Inside a stacked two-port cage, this insulating body guides two module cards onto 76 contacts and takes a 60 N push. Behind the mouth and above the board, in mm: card slots 16.6 x 1.2 and 6.5 deep open at 44.9, centred 3.5 and 19.4 up, in noses at most 18.2 wide and 1.85 above centre; divider plates push at 58.2; nineteen wafers, 0.8 thick at 0.8 pitch, enter from behind to 59.55, or 58.9 at the slots, their tapered top edges starting 23.25 up and their beams reaching 46.8; a comb 1.0 x 16.5 presses in from below at 64.3; light-pipe arms 1.0 x 1.2 run 12.85 up and 8.75 off centre, and their legs and the board's LEDs stand behind 69.35. The cage is 18.65 wide and 25.2 high inside, with wall slots 14.95 to 16.65 up from 62.4 to 70.2, and the board has 2 mm holes at 57.8, 7.9 off centre. No solder heat; +85 °C; one mould slide.

Nearly every feature here runs along the module's path, so I mould the housing in that direction. The cavity forms the outside and the card slots, the core forms the room for the wafers, and the one permitted slide forms the underside. The material is LCP. No solder heat reaches the housing, so PBT would stand the heat, but the teeth between the beams' funnels thin to 0.2 mm, and glass-filled PBT may not fill them.

Two noses carry the slots, with 0.35 mm lead-ins at 45°. Behind them, throats leave the beams in air, and only short funnels, narrowing from 0.6 to 0.3 mm, guide the tips. Nineteen V-shaped tracks in the roof centre the wafers. Pockets in the side walls, 0.04 mm tighter than the comb, grip it.

The push goes out through two posts in the board and a rib on each side, which sits end to end in the wall slots. The posts are 3.45 mm long with chamfered ends, and stand-offs at the rear set the height. Grooves in the sides take the light pipe.

The model, in CadQuery:

```python
"""Connector housing.

The origin is the middle of the mouth's lower edge, 0.25 above the board; the housing lies toward -x, and z points up.
"""

from math import radians, tan
import cadquery as cq

PORT_W = 18.65
PORT_H = 8.8
BOARD_Z = -0.25
LATCH_TIP = -17.9  # a module's head begins 48.2 from its stop face, and stays 0.4 off the mouth
STOP = LATCH_TIP - 29.9
STOP_ROOM = 10.4
NOSE_X, NOSE_W, NOSE_Z = STOP + 2.9, 18.2, (1, BOARD_Z + 5.35)
SLOT_W, SLOT_H, SLOT_DEEP, SLOT_Z = 16.6, 1.2, 6.5, BOARD_Z + 3.5
WAYS, WAY_PITCH, ROW_SHIFT = 19, 0.8, 0.2  # the two rows of a slot are half a pitch apart
T, R = 0.25, 0.25  # sheet, inside radius
BEND = R + T
PLAY, SEAM, SLIT = 0.05, 0.15, 0.3
FIT = 0.2  # play of moulded pieces
PORT_PITCH = 15.9
PORTS, SIDES = (0, PORT_PITCH), (-1, 1)
W, H = PORT_W + 2 * T, PORT_PITCH + PORT_H + 2 * T
MID_Z = H / 2
BACK = -72
WALL_FOOT = 0.4
RIB_X, RIB_Z = (-70.2, -62.4), (14.7, 16.4)
DRAFT, ROOF_DRAFT, SHUT_OFF, WALL, LEAD_IN = 0.5, 1, 3, 1.3, 0.35
LED_ROOM = 2.4  # behind the housing, for the host's 0805 LEDs of 2 x 1.25 x 0.8, laid lengthwise
FACE_X, REAR_X = STOP - STOP_ROOM, BACK + T + LED_ROOM
WAFER_X = FACE_X - WALL
WAFER_T, WAFER_Z = 0.8, (BOARD_Z + 0.3, 23)  # held to the minus side: the combs of roof and retainer set the pitch
KEEL_H, KEEL_LAND, TOOTH_GAP = 0.45, 0.2, 0.15
HOUSING_W, HOUSING_TOP, ROOM_W = PORT_W - FIT / 2, H - T - PLAY, WAYS * WAY_PITCH + FIT / 2
LIP_X, COMB_X, THROAT_Z = NOSE_X - 1.6, NOSE_X - 2.6, (-1.4, NOSE_Z[1] - SLOT_Z)
GROOVE_W = (0.3, 0.6)  # funnels at the beams' tips, in place of channels with ribs too thin to mould
RETAINER_X, RETAINER_L, RETAINER_T, RETAINER_Z, RETAINER_GRIP = -64.3, 16.5, 1, 2, 0.04
POST_X, POST_Y, POST_D, POST_L, COLLAR_D, STANDOFF_X = -57.8, 7.9, 2, 3.45, 2.3, -61.9
STANDOFF_Y = (ROOM_W / 2 + SLIT, HOUSING_W / 2 - SEAM)
POSTS = [(POST_X, side * POST_Y) for side in SIDES]
PIPE_T = 1
PIPE_W = 1.2
PIPE_Y = (HOUSING_W - PIPE_T - PLAY) / 2


def patch(x, y, z):
    """A rectangle between two pairs of limits, square to the x axis."""
    return (
        cq.Workplane("YZ", origin=(x, sum(y) / 2, sum(z) / 2))
        .rect(abs(y[1] - y[0]), abs(z[1] - z[0]))
        .val()
    )


def about(middle, size):
    return middle - size / 2, middle + size / 2


def loft(start, end):
    return cq.Workplane(obj=cq.Solid.makeLoft([start, end], True))


def block(x, y, z, length, taper=0):
    """A block along x from a rectangle that narrows on all sides by the taper."""
    inset = abs(length) * tan(radians(taper))
    return loft(
        patch(x, y, z),
        patch(x + length, (y[0] + inset, y[1] - inset), (z[0] + inset, z[1] - inset)),
    )


def keel():
    """Section of a wafer's tapered top edge, standing on the origin."""
    return (
        cq.Workplane("YZ")
        .polyline([(-WAFER_T / 2, 0), (WAFER_T / 2, 0), (KEEL_LAND / 2, KEEL_H), (-KEEL_LAND / 2, KEEL_H)])
        .close()
        .val()
    )


def wafer_room():
    """The hollow of the housing: open behind and below, with a track in the roof for each wafer and a throat to each card slot."""
    length = WAFER_X - RIB_X[0]
    roof = WAFER_Z[1] + TOOTH_GAP
    spread = length * tan(radians(DRAFT))
    room = loft(
        patch(WAFER_X, about(0, ROOM_W), (WALL_FOOT, roof)),
        patch(RIB_X[0], about(0, ROOM_W + 2 * spread), (WALL_FOOT, roof + spread)),
    )

    # the tracks rise with the roof's draft
    track = cq.Solid.extrudeLinear(keel(), [], cq.Vector(-length, 0, length * tan(radians(ROOF_DRAFT))))
    tracks = (
        cq.Workplane("XY", origin=(WAFER_X, 0, WAFER_Z[1]))
        .pushPoints([(0, (way - (WAYS - 1) / 2) * WAY_PITCH) for way in range(WAYS)])
        .eachpoint(lambda loc: track.moved(loc))
    )
    room = room.union(tracks)

    # the light pipe's legs and the LEDs stand here
    room = room.union(block(RIB_X[0], about(0, W), (WALL_FOOT, MID_Z + PIPE_W), REAR_X - RIB_X[0]))

    draft, lean = ((COMB_X - WAFER_X) * tan(radians(angle)) for angle in (DRAFT, SHUT_OFF))
    floor, top = THROAT_Z
    for port in PORTS:  # throats, open above where a roof would be too thin
        z = port + SLOT_Z
        throat = loft(
            patch(COMB_X, about(0, ROOM_W - 2 * draft), (z + floor, z + top)),
            patch(WAFER_X, about(0, ROOM_W), (z + floor - draft, z + top + lean)),
        )
        room = room.union(throat)

    places = [
        (0, (way - (WAYS - 1) / 2) * WAY_PITCH, port + SLOT_Z)
        for port in PORTS
        for way in range(WAYS)
    ]
    for side, depth in zip(SIDES, THROAT_Z):  # a funnel guides each beam's tip
        groove = loft(
            *[
                patch(
                    x,
                    about(side * ROW_SHIFT, width),
                    (side * SLOT_H / 4, depth - side * (x - COMB_X) * tan(radians(SHUT_OFF))),
                )
                for x, width in zip((LIP_X, COMB_X), GROOVE_W)
            ]
        ).val()
        room = room.union(cq.Workplane("XY").pushPoints(places).eachpoint(lambda loc: groove.moved(loc)))
    return room


def card_slots():
    slots = cq.Workplane("XY")
    for port in PORTS:
        y, z = about(0, SLOT_W), about(port + SLOT_Z, SLOT_H)
        slot = block(NOSE_X - SLOT_DEEP, y, z, SLOT_DEEP, -DRAFT)
        slots = slots.add(slot.union(block(NOSE_X - LEAD_IN, y, z, LEAD_IN, -45)))
    return slots


def retainer_seat():
    """The pockets in the housing's walls that grip the retainer, with their lead-in."""
    half = (RETAINER_T - RETAINER_GRIP) / 2
    top = RETAINER_Z + KEEL_H - TOOTH_GAP
    return (
        cq.Workplane("XZ")
        .polyline(
            [
                (RETAINER_X - half - LEAD_IN, BOARD_Z),
                (RETAINER_X + half + LEAD_IN, BOARD_Z),
                (RETAINER_X + half, BOARD_Z + LEAD_IN),
                (RETAINER_X + half, top),
                (RETAINER_X - half, top),
                (RETAINER_X - half, BOARD_Z + LEAD_IN),
            ]
        )
        .close()
        .extrude((RETAINER_L - RETAINER_GRIP) / 2, both=True)
    )


def outline(x, inset):
    """Section of the housing's body, with its upper corners rounded."""
    half, top, radius = HOUSING_W / 2 - inset, HOUSING_TOP - inset, BEND - inset
    return (
        cq.Workplane("YZ", origin=(x, 0, 0))
        .moveTo(-half, WALL_FOOT)
        .lineTo(half, WALL_FOOT)
        .lineTo(half, top - radius)
        .tangentArcPoint((half - radius, top), relative=False)
        .lineTo(-half + radius, top)
        .tangentArcPoint((-half, top - radius), relative=False)
        .close()
        .val()
    )


inset = (FACE_X - RIB_X[0]) * tan(radians(DRAFT))
housing = loft(outline(RIB_X[0], 0), outline(FACE_X, inset))
for side in SIDES:  # grooves for the light pipe
    bottom = PIPE_Y - PIPE_T / 2
    housing = housing.cut(
        loft(
            patch(RIB_X[0], (side * bottom, side * W), about(MID_Z, PIPE_W + FIT / 2)),
            patch(FACE_X, (side * (bottom - inset), side * W), about(MID_Z, PIPE_W + FIT / 2 + 2 * inset)),
        )
    )

# a plinth under the lower nose carries the posts
housing = housing.union(
    block(FACE_X, about(0, NOSE_W), (WALL_FOOT, NOSE_Z[0] + FIT), POST_X + COLLAR_D / 2 + SEAM - FACE_X)
)

# ribs, held end to end in the slots of shell and cover
housing = housing.union(
    block(RIB_X[0], about(0, W), (RIB_Z[0] + FIT / 2, RIB_Z[1] - FIT / 2), RIB_X[1] - RIB_X[0], DRAFT)
)

for port in PORTS:  # noses
    housing = housing.union(
        block(FACE_X, about(0, NOSE_W), (port + NOSE_Z[0], port + NOSE_Z[1]), NOSE_X - FACE_X, DRAFT)
    )

# stand-offs, and collars of the posts
standoffs = (
    cq.Workplane("XY", origin=(0, 0, BOARD_Z))
    .pushPoints([((REAR_X + STANDOFF_X) / 2, side * sum(STANDOFF_Y) / 2) for side in SIDES])
    .rect(STANDOFF_X - REAR_X, STANDOFF_Y[1] - STANDOFF_Y[0])
    .extrude(WALL_FOOT - BOARD_Z)
)
collars = (
    cq.Workplane("XY", origin=(0, 0, BOARD_Z))
    .pushPoints(POSTS)
    .circle(COLLAR_D / 2)
    .extrude(WALL_FOOT - BOARD_Z)
)
housing = housing.union(standoffs).union(collars)

post = (
    cq.Workplane(
        obj=cq.Solid.makeCone(
            POST_D / 2,
            POST_D / 2 - POST_L * tan(radians(DRAFT)),
            POST_L,
            cq.Vector(0, 0, 0),
            cq.Vector(0, 0, -1),
        )
    )
    .faces("<Z")
    .edges()
    .chamfer(LEAD_IN)
)
for x, y in POSTS:
    housing = housing.union(post.translate((x, y, BOARD_Z)))

result = housing.cut(wafer_room()).cut(card_slots()).cut(retainer_seat())
```
